In the hips of a walking toy, this left half of the gear case meets the right half in the middle plane. From the crankshaft's axis (forward, up, in mm) it carries the 5 mm crankshaft, turning at about 62 rpm, at 0, 0; gear shafts of 2 x 24 mm at 11.0, 0.6 and 19.4, 6.0, whose gears reach 1.4 and 1.75 mm into this half; fixed rods of 4 mm at 0, 15 and 3 mm at 14, 15; and an upright motor, 15.1 mm across its flats, 26.9 forward with its face 13.5 up. The right half's 5.4 mm bosses for 2.6 mm screws stand 0.8 mm past the seam at 24.3, -5; -8.6, 9; and 10, 26.6, the shaft's 8.2 mm collar reaches 9.8 mm from the seam and the leg begins at 18.2, a push on the foot loads the shaft with 266 N at 20.6, and 100,000 are made a year.

Shafts run straight in the case, so I mould it in acetal, which slides well on steel with a little grease. The room inside is 10 mm deep and leaves the shaft's collar 0.2 mm of float.

The crankshaft's boss reaches out to 17.7 mm, close to the load. Its hole is 5.15 mm across over a 2.9 mm land. With the other bearing mirrored in the right half, 266 N outside it gives about 304 N here, or 304/(5 x 2.9) = 21 MPa, which acetal bears for a short push.

The rods are pressed into holes 0.08 mm under size. Their bosses end at 18.0 mm, so the leg runs beside them with 0.2 mm of play. Posts inside stop 0.2 mm short of the gears and keep them in place.

Ribs hold the motor by its flats and under its face. Three sockets take the right half's bosses, and the screws enter from this side.

The model, in build123d:

```python
"""Gearbox left.

x runs forward, y up from the floor and z to the toy's right. The seam is z = 0 and this half lies below it, at negative z.
The crankshaft's axis is at x = -7, y = 160.
"""

import math
from build123d import *

WALL, DRAFT, RIB_DRAFT = 1.4, 1.0, 0.6
RIB = 1.2
PLAY = 0.2
PRESS = 0.08
SKY = 70  # higher than any moulding
PILOT_D, CLEAR_D, BOSS_D, WELL_D, TUBE_D, SPIGOT = 2.2, 2.9, 5.4, 5.2, 7.6, 0.8
LAND = 2.9
LEG_X = 36.5
LEG_HALF = 18.3
HIP_Z = 175
LINK = 7  # the crankshaft and the 4 mm rod lie this far behind x = 0, the 3 mm rod this far before it
HIP_ROD_D = 4
ROD_D = 3
PIN_D = 2
CRANK_Z = 160
MODULE = 0.5
WORM_WHEEL, FIRST_PINION, MIDDLE_WHEEL, SECOND_PINION, OUTPUT_WHEEL = 20, 10, 30, 14, 30
WORM_D = 5
MOTOR_Z = 173.5
MIDDLE_WAY, FIRST_WAY = 3, 33  # each shaft lies this many degrees above straight ahead of the one that it drives
CASE_IN, CASE_OUT = 10, 11.5


def polar(r, angle, centre=(0, 0)):
    return centre[0] + r * math.cos(math.radians(angle)), centre[1] + r * math.sin(math.radians(angle))


def rect(x0, x1, y0, y1, *radius):
    return [(x0, y0, *radius), (x1, y0, *radius), (x1, y1, *radius), (x0, y1, *radius)]


def shrink(points, by):
    """The outline moved inward; a third number at a corner is its radius."""
    sense = math.copysign(1, sum(a[0] * b[1] - a[1] * b[0] for a, b in zip(points, points[1:] + points[:1])))
    moved = []
    for before, p, after in zip(points[-1:] + points, points, points[1:] + points[:1]):
        a, b = Vector(p[0] - before[0], p[1] - before[1]).normalized(), Vector(after[0] - p[0], after[1] - p[1]).normalized()
        way = (a + b) * (sense * by / (1 + a.dot(b)))
        moved.append((p[0] - way.Y, p[1] + way.X, *(max(r - by * math.copysign(1, sense * a.cross(b).Z), 0.2) for r in p[2:])))
    return moved


def wire(points, z=0.0):
    """A closed outline of lines, rounded where a corner has a radius."""
    spots, corners = [Vector(p[0], p[1], z) for p in points], []
    for before, p, after, given in zip(spots[-1:] + spots, spots, spots[1:] + spots[:1], points):
        if len(given) < 3:
            corners.append([p])
            continue
        a, b, r = (before - p).normalized(), (after - p).normalized(), given[2]
        half = math.acos(a.dot(b)) / 2
        corners.append([p + a * (r / math.tan(half)), p + (a + b).normalized() * (r / math.sin(half) - r), p + b * (r / math.tan(half))])
    edges = []
    for corner, following in zip(corners, corners[1:] + corners[:1]):
        edges += [Edge.make_three_point_arc(*corner)] if len(corner) > 1 else []
        edges.append(Edge.make_line(corner[-1], following[0]))
    return Wire(edges)


def lumps(*shapes):
    """The solids of shapes and of lists of shapes."""
    return [s for shape in shapes if shape is not None for s in (lumps(*shape) if isinstance(shape, (list, tuple)) else shape.solids())]


def less(shapes, *tools):
    return lumps([s.cut(*lumps(*tools)) for s in lumps(shapes)]) if lumps(*tools) else lumps(shapes)


def prism(outline, z0, z1, draft=DRAFT, true_at=None):
    """An extrusion that narrows by its draft from z0 to z1; the outline holds at z0, or at true_at."""
    if not draft:
        return Solid.extrude(Face(wire(outline, z0)), (0, 0, z1 - z0))
    lean = math.tan(math.radians(draft)) * math.copysign(1, z1 - z0)
    return Solid.make_loft([wire(shrink(outline, lean * (z - (z0 if true_at is None else true_at))), z) for z in (z0, z1)], ruled=True)


def taper(length):
    return abs(length) * math.tan(math.radians(RIB_DRAFT))


def post(x, y, d, z0, z1, draft=0.0):
    """A round boss, pin or hole that is d across at z0 and narrows by its draft toward z1."""
    base, length = Plane((x, y, z0), x_dir=(1, 0, 0), z_dir=(0, 0, z1 - z0)), abs(z1 - z0)
    if not draft:
        return Solid.make_cylinder(d / 2, length, base)
    return Solid.make_cone(d / 2, d / 2 - length * math.tan(math.radians(draft)), length, base)


def turned(profile, x=0.0, y=0.0, z=0.0):
    """A profile (radius, z) revolved about an upright axis."""
    return Pos(x, y, z) * Solid.revolve(Plane.XZ * Face(wire(profile)), 360, Axis.Z)


def barrel(profile, at, way="x", full=False):
    """A profile (length, radius) revolved about a line in the parting plane: the half above it, or all of it."""
    solid = Solid.revolve(Rot(-90 * full, 0, 0) * Face(wire(profile)), 360 if full else 180, Axis.X)
    return Pos(0, at, 0) * solid if way == "x" else Pos(at, 0, 0) * Rot(0, 0, 90) * solid


def stubs(*kept):
    """What stands of bosses and ribs beyond the parting plane."""
    return lumps([s.split(Plane.XY, keep=Keep.BOTTOM) for s in lumps(*kept) if s.bounding_box().min.Z < -0.01])


def rib(x0, x1, y0, y1, tip):
    """A rib that hangs from the inside of a shell down to its tip."""
    return prism(rect(x0, x1, y0, y1), tip, SKY, -RIB_DRAFT)


def pilot(x, y, mouth, floor):
    """The hole in which a screw cuts its thread, with a lead-in."""
    way, r = math.copysign(1, floor - mouth), PILOT_D / 2
    return turned([(0, mouth - way), (r + 0.3, mouth - way), (r + 0.3, mouth), (r, mouth + 0.4 * way), (r - taper(floor - mouth), floor), (0, floor)], x, y)


def bore(x, y, d, mouth, end, lead, land=0.0):
    """A hole for a rod or pin that is d across over its land and widens by its draft toward its end, with a lead-in at its mouth."""
    way, r = math.copysign(1, end - mouth), d / 2
    start = mouth + way * (lead + land)
    waist = [(r, mouth + way * lead), (r, start)] if land else [(r, start)]
    return turned([(0, mouth - way / 10), (r + lead + 0.1, mouth - way / 10), *waist, (r + taper(end - start), end), (0, end)], x, y)


def boss(x, y, tip):
    """A screw boss that hangs from the inside of a shell, cored to the wall."""
    spigot = [(BOSS_D / 2 - 0.05, tip), (BOSS_D / 2, 0)] if tip < 0 else [(BOSS_D / 2, tip)]
    return less(turned([(0, tip), *spigot, (BOSS_D / 2 + taper(SKY - tip), SKY), (0, SKY)], x, y), pilot(x, y, tip, SKY + 1))


def tube(x, y, tip):
    """The tube in the other half that meets a boss whose tip is at that level there."""
    return post(x, y, TUBE_D, -tip - SPIGOT, SKY, -RIB_DRAFT)


def well(x, y, tip):
    """In that tube: the socket for the boss, the screw's hole and the well for its head."""
    mouth, foot, top = (BOSS_D + PLAY) / 2, WELL_D / 2, WELL_D / 2 + taper(SKY)
    return turned([(0, -2), (mouth + 0.3, -2), (mouth, 0), (CLEAR_D / 2, 0), (CLEAR_D / 2, WALL), (foot, WALL), (top, WALL + SKY), (0, WALL + SKY)], x, y, -tip)


CRANK_AT = (-LINK, CRANK_Z)
MIDDLE_AT = polar(MODULE * (SECOND_PINION + OUTPUT_WHEEL) / 2, MIDDLE_WAY, CRANK_AT)
FIRST_AT = polar(MODULE * (FIRST_PINION + MIDDLE_WHEEL) / 2, FIRST_WAY, MIDDLE_AT)
MOTOR_AT = FIRST_AT[0] + (MODULE * WORM_WHEEL + WORM_D) / 2
CASE_LOW = 150.4
CASE = [(-13, CASE_LOW, 3), (20, CASE_LOW, 3), (25, 159), (31.5, 171), (31.5, 200.1), (8.1, 200.1), (8.1, 191), (-2, 191, 3), (-20, 174, 3), (-20, 164, 3)]
CASE_SCREWS = [(x, z, -SPIGOT) for x, z in ((17.3, 155), (-15.6, 169), (3, 186.6))]
CASE_TIES = [(15.7, 21, 151, 153.4), (19, 22.5, 152.8, 156), (-19.5, -17.4, 167.4, 170.6), (1.4, 4.6, 188.4, 190.5)]  # ribs from the bosses to the wall
WORM_WHEEL_FACE = (-1.75, 1.75)
FIRST_PINION_FACE = (1.75, 9.5)
MIDDLE_FACE = (6.5, 9.5)
SECOND_PINION_FACE = (-1.4, 6.5)
GEAR_SHAFT_L = 24
SHAFT_D = 5
CRANK_IN = 17.9
MOTOR_FLATS = 15.1
MOTOR_BOSS = 6.1


def case_half(right):
    """The right half has the screw bosses."""
    ends = [(FIRST_AT, FIRST_PINION_FACE[1] if right else -WORM_WHEEL_FACE[0]), (MIDDLE_AT, MIDDLE_FACE[1] if right else -SECOND_PINION_FACE[0])]
    rods, rod_end = [((-LINK, HIP_Z), HIP_ROD_D), ((LINK, HIP_Z), ROD_D)], LEG_X - LEG_HALF - PLAY
    kept = [[(boss if right else tube)(*s) for s in CASE_SCREWS], [post(*at, 4.4, face + PLAY, SKY, -RIB_DRAFT) for at, face in ends],
            [post(*at, d + 2.6, 6, SKY, -RIB_DRAFT) for at, d in rods],
            [rib(x0, x1, z0, z1, 0) for x0, x1, z0, z1 in CASE_TIES], rib(8.4, 31, MOTOR_Z - RIB - 0.15, MOTOR_Z - 0.15, 0),
            [rib(8.4, 31, z, z + RIB, MOTOR_FLATS / 2) for z in (178, 189)]]
    with BuildPart() as case:
        add(prism(CASE, 0, CASE_OUT, RIB_DRAFT))
        add([post(*at, d + 3.2, CASE_IN, rod_end, DRAFT) for at, d in rods] + [post(*CRANK_AT, SHAFT_D + 3.6, CASE_IN, CRANK_IN - PLAY, DRAFT)])
        add([post(*at, 4.8, CASE_IN, GEAR_SHAFT_L / 2 + 1.2, DRAFT) for at, _ in ends])
        add(less(prism(shrink(CASE, WALL), -1, CASE_IN, RIB_DRAFT, 0), kept), mode=Mode.SUBTRACT)
        add([post(*at, PIN_D + 0.03, GEAR_SHAFT_L / 2 + 0.1, 0, -RIB_DRAFT) for at, _ in ends], mode=Mode.SUBTRACT)
        add([bore(*at, d - PRESS, rod_end, 0, 0.4, LAND) for at, d in rods] + [bore(*CRANK_AT, SHAFT_D + 0.15, CRANK_IN - PLAY, 0, 0.3, LAND)], mode=Mode.SUBTRACT)
        add([barrel(rect(MOTOR_Z - 3, MOTOR_Z + 1, 0, MOTOR_BOSS / 2 + 0.05), MOTOR_AT, "y", full=True),
             prism(rect(MOTOR_AT - 8, MOTOR_AT + 8, 197, 202), -1, 3.3, 3)], mode=Mode.SUBTRACT)
        if right:
            add(stubs(kept))
        else:
            add([well(*s) for s in CASE_SCREWS], mode=Mode.SUBTRACT)
    return case.part


piece = case_half(False)
about = Plane.XY

with BuildPart() as other:
    add(piece)
    mirror(about=about, mode=Mode.REPLACE)

result = other.part
```
